The frame of a robot's carton clamp has an upper and a lower rail on each side, both of 40 mm square steel tube with 3 mm walls, and this part joins them at two places a side. The lower rail's top face is the datum, and the upper rail's underside lies 172 mm above it. The worst load comes from the clamp's air cylinder, whose 1,870 N is shared by the two front ones and pushes each along the rails, 50 mm above the datum; the finished frame works indoors among carton dust, and 4,000 of these are used a year.

Half the cylinder's push, 935 N, bends a front post between the rails. As a simple beam it sees 935 × 122 × 50 / 172 = 33 N m. A 40 × 40 × 3 mm tube has a section modulus of about 4,700 mm³, so the stress is only 7 MPa.

A smaller section would do for strength. I keep the rails' own size because one stock tube in S235 then serves the whole frame. The flush sides take butt welds, which fill the grooves over the rails' rounded corners; fillets fit only where a rail runs on past the post.

Both ends are sawn square at 172 mm, with no holes and no machining. All four are alike, so the saw runs them at one stop setting. They are painted after welding, with the frame.

The part in CadQuery (millimetres):

```python
"""Hand post. It is drawn lying along x and centred on the origin; in the clamp it stands upright, with its end at x = 86 on the lower rail's top face."""

import cadquery as cq

ADAPTER_START = -28
HAND_TUBE = 40
HAND_WALL = 3
HAND_PLATE_THICK = 10
HAND_TOP = ADAPTER_START - HAND_PLATE_THICK
HAND_SILL = -250
HAND_SECTION = (HAND_TUBE, HAND_TUBE, HAND_WALL)
HAND_POST = (*HAND_SECTION, HAND_TOP - HAND_TUBE - HAND_SILL)


def box_tube(w, h, wall, length):
    """Hollow section along x, w along y."""
    bore = cq.Workplane("XY").box(length, w - 2 * wall, h - 2 * wall).edges("|X").fillet(wall)
    return cq.Workplane("XY").box(length, w, h).edges("|X").fillet(2 * wall).cut(bore)


result = box_tube(*HAND_POST)
```
